Under the rotor of a small hose pump, a fixed support guides a sliding saddle and takes the hand screw that lifts it. Datum: x and z from the rotor's axis, depth forward from the carrier plate.

- Carrier plate: 1.5 mm sheet with 4.5 mm holes at x ±14, z −41.5.
- Saddle: underside at z −27 at work. It must be able to drop 8 mm and then rest on this part.
- Two steel guide pins, 4 × 24, stand upright at x ±25, 12 mm deep, and end at z −20. They must stay fast.
- Hand screw: M6, at x 0 and 12 mm deep, entering from below. Its shoulder must seat when its tip, 21 mm above, reaches z −27.
- Thrust: about 60 N downward, at every turn of the rotor.
- Room: x ±34, depth up to 25.
- Kitchen splashes; 1,200 a year.

The neighbours set both heights. The saddle's drop puts the top at z −35, and the screw's shoulder puts the underside at z −48, so the bar is 13 mm high. That leaves room for 13 mm of M6 thread, ample in aluminium for 60 N and for daily use by hand.

I mill it from 6061-T6, 62 mm long and 22 mm deep. The depth leaves room for blind M4 threads, 16 mm long, from the back: two screws through the carrier plate hold the bar, and its front stays unbroken.

The pin holes are reamed to 3.98 mm, so the 4 mm pins press in and hold by their fit. With their tops at z −20 they sit 9 mm deep in the bar. The holes go right through, so a stuck pin can be driven out from below. Pins, screws and thread stand in one row across the bar, with at least 7 mm of metal between neighbouring holes.

The part in build123d (millimetres):

```python
"""Pump bar.

The origin lies on the rotor's axis, at the carrier plate's front face. Y is the brief's z, and Z is its depth;
so where the bar is built, UP points forward, REAR up and FRONT down.
"""

import math
from collections import namedtuple
from build123d import *

UP, DOWN, FRONT, REAR, RIGHT, LEFT = (0, 0, 1), (0, 0, -1), (0, -1, 0), (0, 1, 0), (1, 0, 0), (-1, 0, 0)
SIDES = (-1, 1)


def tan(degrees):
    return math.tan(math.radians(degrees))


def polar(radius, degrees, centre=(0, 0)):
    return centre[0] + radius * math.cos(math.radians(degrees)), centre[1] + radius * math.sin(math.radians(degrees))


WALL = 3
HALF = 142
FLOOR = 20
BROW = (-15, 430)
CHIN = (-27, 345)
DISPLAY_Z = 381
DISPLAY_BODY = (92, 56, 30)
STATIONS = 12
BALL_R = 94
THICK = 3
THIN = 1.5
BASE_TOP = FLOOR + THICK
WALL_Y = 131
WALL_BACK = WALL_Y + THICK
FRAME_X = 114
FRAME_END = 268
FRAME_OUT = FRAME_X + THICK
FEET = [(s * 98, y) for y in (-70, 254) for s in SIDES]
COVER_PINS = [(s * x, y) for x, y in ((80, -112), (123, -60)) for s in SIDES]
CASE_BOSSES = [(s * 127, z) for z in (150, 215) for s in SIDES]
BEARING = (12, 28, 8, 17.1)
MODULE = 1
GEAR_W = 8
Z_PINION, Z_WHEEL, Z_FORM, Z_LOWER, Z_IDLER, Z_UPPER = 17, 72, 55, 30, 30, 40
FORM, LOWER = (MODULE * Z_FORM / 2, 176), (30.5, 226)
IDLER_X, UPPER_X = MODULE * Z_IDLER / 2, 43
IDLER = (IDLER_X, LOWER[1] + math.sqrt((MODULE * (Z_LOWER + Z_IDLER) / 2) ** 2 - (LOWER[0] - IDLER_X) ** 2))
UPPER = (UPPER_X, IDLER[1] + math.sqrt((MODULE * (Z_UPPER + Z_IDLER) / 2) ** 2 - (UPPER_X - IDLER_X) ** 2))
SHAFTS = [(s * x, z) for x, z in (FORM, LOWER, UPPER) for s in SIDES]
STAGE = MODULE * (Z_PINION + Z_WHEEL) / 2
STEPPERS = [(FORM[0] + STAGE, FORM[1]), (-LOWER[0] - STAGE, LOWER[1])]
NEMA23, NEMA17 = (56.4, 47.14, 38.1, 6.35), (42.3, 31, 22, 5)  # square, bolt square, pilot, shaft
FRONT_PLATE_T, REAR_PLATE_T, COLLAR_L, SLEEVE_L, STACK_PLAY = 15, 10, 4, 4, 0.3
BOX_Y = WALL_BACK + FRONT_PLATE_T
GEAR_Y = BOX_Y + COLLAR_L
WHEEL_Y = GEAR_Y + GEAR_W + SLEEVE_L
BOX_END = WHEEL_Y + GEAR_W + SLEEVE_L + STACK_PLAY
MOTOR_Y = BOX_END + REAR_PLATE_T
BOX_LOW = 128
SHROUD_T = 1
SPACERS, SPIGOT = [(-62, 137), (62, 137), (71, 240), (-12, 286)], (8, 4)
GUIDE_BOLTS = [(-68, FORM[1] + 14), (68, FORM[1]), (-68, 287), (68, 287)]
BOX_SCREWS = [(s * 69, z) for z in (146, 255) for s in SIDES]
PIN_SEAT = 3.98
PINION_HUB = 14
PINION_SCREW = 15
DISC_RISE = 10.9
FORK_R = 23.5
DISC_SEAT = THIN - 0.2
FORK_EARS = [(11.5, s * 9.7) for s in SIDES]
STIR_MODULE, STIR_W, Z_STIR, Z_STIR_IDLER = 1.5, 10, 28, 60
STIR_STAGE = STIR_MODULE * (Z_STIR + Z_STIR_IDLER) / 2
SLOPE, SPREAD = 29.5, 23 * 360 / (Z_STIR + Z_STIR_IDLER)
FRONT_STIR = (107, 356)
STIR_IDLER = polar(STIR_STAGE, SLOPE - 90 + SPREAD / 2, FRONT_STIR)
REAR_STIR = polar(STIR_STAGE, SLOPE + 90 - SPREAD / 2, STIR_IDLER)
STIR_MOTOR = polar(STIR_STAGE, -38, STIR_IDLER)
STIRRERS = [FRONT_STIR, REAR_STIR]
STIR_PLATE_T, BEARING_SEAT = 22, 2 * BEARING[2] + 0.1
STIR_PLATE_X = FRAME_X - STIR_PLATE_T
JOINT_X = FRAME_X - BEARING_SEAT
STIR_GEAR_X = JOINT_X + 2 * BEARING[2] + SLEEVE_L
CORE_ENDS = (-87.5, 55)
STOPPER_PILOT = 5
STOPPER_THREAD = 13
GEARMOTOR = (60, 70, 24, 125)  # square, bolt circle, pilot, length
HEATER_T = 2
HOPPER_MAGNET = (88, 254, 419)
BRIDGE_TOP = 55
HOUSING_PCD = 40
TABLE_MOTOR_Y = 74.6
SPINDLE_Z = BRIDGE_TOP + BEARING_SEAT
PULLEY_Z = BASE_TOP + DISC_RISE + THIN
PUMP = (176, 259)
PUMP_Y = 137
PUMP_LOW = 228
PUMP_TOP = 297
PUMP_TAB = (163, PUMP_TOP + 7)
HEAD_Y = 115
HOSE_Y = 125
ROTOR_GROOVE = (3, 15)
PUMP_PCD = 28
BAR_Z = (211, 224)
SADDLE_PINS = 25
RESERVOIR = (207, 187)
CRADLE_Z = (344, 376)
CRADLE_TAB = 10
LEVER = (68, 175)
LEVER_ARM_X = 101
NOZZLE_SEAT = polar(BALL_R + 7, 360 / STATIONS)
HOLDER_Y = (37.5, 76)
HOLDER_Z = 163
SUPPLY_AT, SUPPLY = (-111, 150), (159, 97, 30)
INLET = (82, 53)
INLET_EARS = 27.5
TRAY_TABS = (-90, 30)
BOARD_AT, BOARD = (-20, 200, 80), (170, 110, 1.6)
BOARD_HOLES = [(x, s * 50) for x in (-80, 0, 80) for s in SIDES]
EARTH_AT = (98, 175)
BARREL_D = 12
TABLE_EYE, COVER_SWITCH, LEVEL_EYE, HOPPER_SWITCH = (-100, 128), (-100, 165), (76, 309), (250, 408)


def across(y):
    """Sketch plane for (x, z) at y; it looks to the front."""
    return Plane.XZ.offset(-y)


def along(x):
    """Sketch plane for (y, z) at x; it looks to the right."""
    return Plane.YZ.offset(x)


def outline(plane, corners, inset=0):
    """A polygon through corners (u, v) or (u, v, radius)."""
    with BuildSketch(plane) as sketch:
        with BuildLine():
            Polyline(*[c[:2] for c in corners], close=True)
        make_face()
        for c in corners:
            if len(c) > 2 and c[2]:
                fillet(sketch.vertices().sort_by_distance((c[0], c[1], 0))[0], c[2])
        if inset:
            offset(amount=-inset, kind=Kind.INTERSECTION)
    return sketch.sketch


def oblong(u0, u1, v0, v1, r=0):
    return [(u0, v0, r), (u1, v0, r), (u1, v1, r), (u0, v1, r)]


def rounds(plane, centres, d, depth, mode=Mode.ADD, draft=0):
    """Round bosses or holes from the plane; with draft they narrow away from it."""
    with Locations(*[plane.location * Pos(*c) * Rot(180 * (depth < 0), 0, 0) for c in centres]):
        if draft:
            Cone(d / 2, d / 2 - abs(depth) * tan(draft), abs(depth), align=STANDING, mode=mode)
        else:
            Cylinder(d / 2, abs(depth), align=STANDING, mode=mode)


STANDING = (Align.CENTER, Align.CENTER, Align.MIN)
CUT = Mode.SUBTRACT


def seat(point, out):
    """The place of a part whose Z axis points along out."""
    return Plane(point, z_dir=out).location


def on_y(centre, y, turn=0):
    return Plane((centre[0], y, centre[1]), x_dir=RIGHT, z_dir=REAR).location * Rot(0, 0, turn)


def on_left(centre, x, turn=0):
    return Plane((-x, *centre), x_dir=UP, z_dir=LEFT).location * Rot(0, 0, turn)


def spot(place, *point):
    return tuple((place * Pos(*point)).position)


def way(place, *direction):
    return tuple((place * Pos(*direction)).position - place.position)


def square(centre, side):
    return [(centre[0] + i * side / 2, centre[1] + j * side / 2) for i in SIDES for j in SIDES]


FACE_LEAN = math.degrees(math.atan2(BROW[0] - CHIN[0], BROW[1] - CHIN[1]))
FACE = Plane((0, CHIN[0] + (DISPLAY_Z - CHIN[1]) * tan(FACE_LEAN), DISPLAY_Z), x_dir=RIGHT, z_dir=(0, -1, tan(FACE_LEAN)))
FORKS = {
    "table": Pos(0, 0, BASE_TOP) * Rot(0, 0, 90) * Pos(FORK_R, 0),
    "forming": on_y(SHAFTS[0], MOTOR_Y, 180) * Pos(FORK_R, 0),
    "stirrer": on_left(FRONT_STIR, FRAME_OUT, 180) * Pos(FORK_R, 0),
    "lever": along(LEVER_ARM_X).location * Pos(LEVER[0] + 17, LEVER[1] + 4),
}
Screws = namedtuple("Screws", "size out points through grip into thread blind", defaults=(None, 0, False))
Tap = namedtuple("Tap", "point out d length blind pitch")
SIZES = {"M3x6": (3, 6), "M4x8": (4, 8), "M4x16": (4, 16), "3.5x16": (3.5, 16)}
PITCH, CLEAR = {3: 0.5, 4: 0.7, 6: 1, 8: 1.25, 12: 1, 16: 1}, {3: 3.4, 3.5: 4.5, 4: 4.5}
SCREWS = {
    "wall": Screws("M4x8", UP, [(x, 116, BASE_TOP + THICK) for x in (-110, -40, 40, 110)], ["Roller wall"], THICK, "Base plate", THICK),
    "cover pins": Screws("M4x8", DOWN, [(*p, FLOOR) for p in COVER_PINS], ["Base plate"], THICK),
    "spacers front": Screws("M4x16", FRONT, [(x, WALL_BACK + 5, z) for x, z in SPACERS], ["Front bearing plate"], 10),
    "spacers rear": Screws("M4x16", REAR, [(x, MOTOR_Y, z) for x, z in SPACERS], ["Rear bearing plate"], 10),
    "steppers": Screws("M4x16", REAR, [(x, MOTOR_Y + 5, z) for m in STEPPERS for x, z in square(m, NEMA23[1])], [], 5, "Rear bearing plate", REAR_PLATE_T),
    "forming disc": Screws("M4x8", REAR, [(SHAFTS[0][0], MOTOR_Y + DISC_RISE + 2 * THIN, SHAFTS[0][1])], [], 2 * THIN),
    "gearbox": Screws("M4x16", FRONT, [(x, WALL_Y, z) for x, z in BOX_SCREWS], ["Roller wall"], THICK, "Front bearing plate", FRONT_PLATE_T),
    "shroud": Screws("M4x8", DOWN, [(s * 35, BOX_Y - FRONT_PLATE_T / 2, BOX_LOW - SHROUD_T) for s in SIDES], ["Gear shroud"], SHROUD_T, "Front bearing plate", 9, True),
    "gearmotor": Screws("M4x16", LEFT, [(-STIR_PLATE_X - 8, *polar(GEARMOTOR[1] / 2, a, STIR_MOTOR)) for a in range(45, 360, 90)], ["Stirrer plate"], 8),
    "stirrer plate": Screws("M4x16", LEFT, [(-FRAME_OUT, *p) for p in ((128, 385), (245, 405), (245, 352))], ["Left frame"], THICK, "Stirrer plate", 15, True),
    "stirrer gears": Screws("M4x8", LEFT, [(-STIR_GEAR_X - STIR_W - THIN * (1 + (p in STIRRERS)), *p) for p in (*STIRRERS, STIR_MOTOR)], [], THIN),
    "bridge": Screws("M4x8", UP, [(s * 57, y, BASE_TOP + THICK) for s in SIDES for y in (-20, 90)], ["Table bridge"], THICK, "Base plate", THICK),
    "housing": Screws("M4x16", UP, [(*polar(HOUSING_PCD / 2, a), BRIDGE_TOP + 13) for a in (0, 120, 240)], [], 13, "Table bridge", THICK),
    "table disc": Screws("M4x8", DOWN, [(0, 0, PULLEY_Z - 2 * THIN)], [], 2 * THIN),
    "table motor": Screws("M3x6", DOWN, [(*p, BRIDGE_TOP - THICK) for p in square((0, TABLE_MOTOR_Y), NEMA17[1])], [], THICK),
    "supply": Screws("M3x6", DOWN, [(SUPPLY_AT[0] + x, SUPPLY_AT[1] + SUPPLY[1] / 2, FLOOR) for x in (24, 102)], ["Base plate"], THICK),
    "inlet": Screws("M3x6", REAR, [(INLET[0] + s * INLET_EARS, FRAME_END + 3, INLET[1]) for s in SIDES], [], 3, "Base plate", THICK),
    "earth": Screws("M4x8", UP, [(*EARTH_AT, BASE_TOP + 1.6)], [], 1.6, "Base plate", THICK),
    "tray": Screws("M3x6", REAR, [(x, FRAME_END + THIN, 63) for x in TRAY_TABS], ["Electrical tray"], THIN, "Base plate", THICK),
    "board": Screws("M3x6", UP, [(BOARD_AT[0] + x, BOARD_AT[1] + y, BOARD_AT[2] + BOARD[2]) for x, y in BOARD_HOLES], [], BOARD[2]),
    "panel clamp": Screws("M3x6", tuple(-FACE.z_dir), [spot(FACE.location, s * 30, 0, -DISPLAY_BODY[2] - THIN) for s in SIDES], [], THIN),
    "case": Screws("3.5x16", REAR, [(x, WALL_BACK + THICK, z) for x, z in CASE_BOSSES], ["Left frame", "Right frame", "Roller wall"], 2 * THICK),
    "nozzle bracket": Screws("M4x8", FRONT, [(85.5, WALL_Y - THICK, z) for z in (169, 187)], ["Nozzle bracket"], THICK, "Roller wall", THICK),
    "nozzle holder": Screws("M4x8", RIGHT, [(LEVER_ARM_X, y, HOLDER_Z) for y in (62, 71)], ["Nozzle bracket"], THICK, "Nozzle holder", 6.5, True),
    "hopper magnet": Screws("3.5x16", DOWN, [HOPPER_MAGNET], [], 3),
    "pump head": Screws("M4x16", REAR, [(PUMP[0] + s * x, PUMP_Y + THIN, z) for x, z in ((26.5, 284), (14, sum(BAR_Z) / 2)) for s in SIDES], ["Pump chassis"], THIN),
    "pump motor": Screws("M3x6", FRONT, [(x, PUMP_Y, z) for x, z in [polar(PUMP_PCD / 2, a, PUMP) for a in range(45, 360, 90)]], ["Pump chassis"], THIN),
    "pump chassis": Screws("M4x8", RIGHT, [(HALF + THIN, *p) for p in (PUMP_TAB, (224, 287), (224, 240))], ["Pump chassis"], THIN),
    "pump cover": Screws("M4x8", DOWN, [(156, y, PUMP_LOW) for y in (160, 215)], ["Pump cover"], THIN),
    "cradle": Screws("M4x8", RIGHT, [(HALF + THIN, RESERVOIR[1] + s * 19, z + k * CRADLE_TAB) for k, z in zip(SIDES, CRADLE_Z) for s in SIDES], ["Cradle"], THIN),
}
for name, piece, thread in (("table", "Base plate", THICK), ("forming", "Rear bearing plate", REAR_PLATE_T), ("stirrer", "Left frame", THICK), ("lever", "Nozzle bracket", THICK)):
    SCREWS[name + " sensor"] = Screws("M3x6", way(FORKS[name], *UP), [spot(FORKS[name], *p, 3) for p in FORK_EARS], [], 3, piece, thread)
for s, hand in zip(SIDES, ("Left", "Right")):
    frame, panel = hand + " frame", hand + " panel"
    SCREWS[frame + " foot"] = Screws("M4x8", DOWN, [(s * 127, y, FLOOR) for y in (155, 240)], ["Base plate"], THICK, frame, THICK)
    SCREWS[frame + " front"] = Screws("M4x8", FRONT, [(s * 127, WALL_Y, z) for z in (60, 185, 280)], ["Roller wall"], THICK, frame, THICK)
    SCREWS[hand + " heater"] = Screws("M4x8", REAR, [(s * 101, FRAME_END + HEATER_T, 412)], ["Heater plate"], HEATER_T, frame, THICK)
    SCREWS[panel + " front"] = Screws("M4x8", (s, 0, 0), [(s * HALF, 145, z) for z in (36, 153)], [panel], THIN, "Roller wall", THICK)
    SCREWS[panel + " foot"] = Screws("M4x8", (s, 0, 0), [(s * HALF, 244, 45)], [panel], THIN, "Base plate", THICK)
    SCREWS[hand + " rear"] = Screws("M4x8", REAR, [(s * 101, FRAME_END + THIN + WALL, z) for z in (115, 360)], ["Rear cover", panel], THIN + WALL, frame, THICK)


def tap(point, out, d, length, blind=False):
    return Tap(tuple(point), out, d, length, blind, PITCH[d])


INDEX_END = MOTOR_Y + DISC_RISE - BOX_Y
JOINT_END = STIR_GEAR_X + STIR_W - JOINT_X
SPINDLE_END = PULLEY_Z - SPINDLE_Z
TAPS = {
    "Base plate": [tap((*p, FLOOR), DOWN, 6, THICK) for p in FEET],
    "Roller wall": [tap((x, WALL_Y, z), FRONT, BARREL_D, THICK) for x, z in (TABLE_EYE, COVER_SWITCH)],
    "Left frame": [tap((-FRAME_OUT, *LEVEL_EYE), LEFT, BARREL_D, THICK)],
    "Right frame": [tap((FRAME_OUT, *p), RIGHT, BARREL_D, THICK) for p in (LEVEL_EYE, HOPPER_SWITCH)],
    "Front bearing plate": [tap((x, BOX_Y, z), REAR, 6, FRONT_PLATE_T) for x, z in GUIDE_BOLTS],
    "Gearbox spacer": [tap((0, 0, -SPIGOT[1] + 0.5), DOWN, 4, 11, True), tap((0, 0, BOX_END - BOX_Y + SPIGOT[1] - 0.5), UP, 4, 11, True)],
    "Index shaft": [tap((0, 0, INDEX_END + DISC_SEAT), UP, 4, 8, True)],
    "Stirrer joint": [tap((0, 0, JOINT_END + DISC_SEAT), UP, 4, 8, True)],
    "Table shaft": [tap((0, 0, SPINDLE_END - DISC_SEAT), DOWN, 4, 8, True)],
    "Stirrer core": [tap((CORE_ENDS[1] - STOPPER_PILOT - 1, 0, 0), RIGHT, 8, STOPPER_THREAD + 1, True)],
    "Cover pin": [tap((0, 0, 0), DOWN, 4, 8, True)],
    "Nozzle holder": [tap((NOZZLE_SEAT[0], HOLDER_Y[0], HOLDER_Z), FRONT, 4, 9)],
    "Motor pinion": [tap((PINION_HUB / 2, 0, PINION_SCREW), RIGHT, 4, 5)],
    "Pump rotor": [tap((-8, 0, sum(ROTOR_GROOVE) / 2), LEFT, 4, 5)],
    "Hose guide": [tap((p[0] - PUMP[0], p[2] - PUMP[1], 0), DOWN, 4, 16, True) for p in SCREWS["pump head"].points[:2]],
    "Pump bar": [tap((p[0] - PUMP[0], p[2] - PUMP[1], 0), DOWN, 4, 16, True) for p in SCREWS["pump head"].points[2:]] + [tap((0, BAR_Z[1] - PUMP[1], PUMP_Y - HOSE_Y), REAR, 6, BAR_Z[1] - BAR_Z[0])],
}
for row in SCREWS.values():
    if row.into:
        TAPS.setdefault(row.into, []).extend(tap(Vector(p) - Vector(row.out) * row.grip, row.out, SIZES[row.size][0], row.thread, row.blind) for p in row.points)


def screw_holes(piece):
    """Clearance holes and tapped holes of a piece."""
    for row in SCREWS.values():
        if piece in row.through:
            with Locations(*[seat(p, -Vector(row.out)) for p in row.points]):
                Cylinder(CLEAR[SIZES[row.size][0]] / 2, row.grip, align=STANDING, mode=CUT)
    for hole in TAPS.get(piece, []):
        mouth = Plane(hole.point, z_dir=hole.out)
        rounds(mouth, [(0, 0)], hole.d, -hole.length, CUT)
        if hole.blind:
            rounds(mouth, [(0, 0)], hole.d - hole.pitch, -hole.length - 3 * hole.pitch, CUT)


HEAD_T = PUMP_Y - HEAD_Y


def bar_outline():
    return outline(Plane.XY, oblong(-31, 31, BAR_Z[0] - PUMP[1], BAR_Z[1] - PUMP[1], 2))


with BuildPart() as bar:
    extrude(bar_outline(), HEAD_T, dir=UP)
    rounds(across(BAR_Z[1] - PUMP[1]), [(s * SADDLE_PINS, PUMP_Y - HOSE_Y) for s in SIDES], PIN_SEAT, BAR_Z[1] - BAR_Z[0], CUT)
    screw_holes("Pump bar")

result = bar.part
```
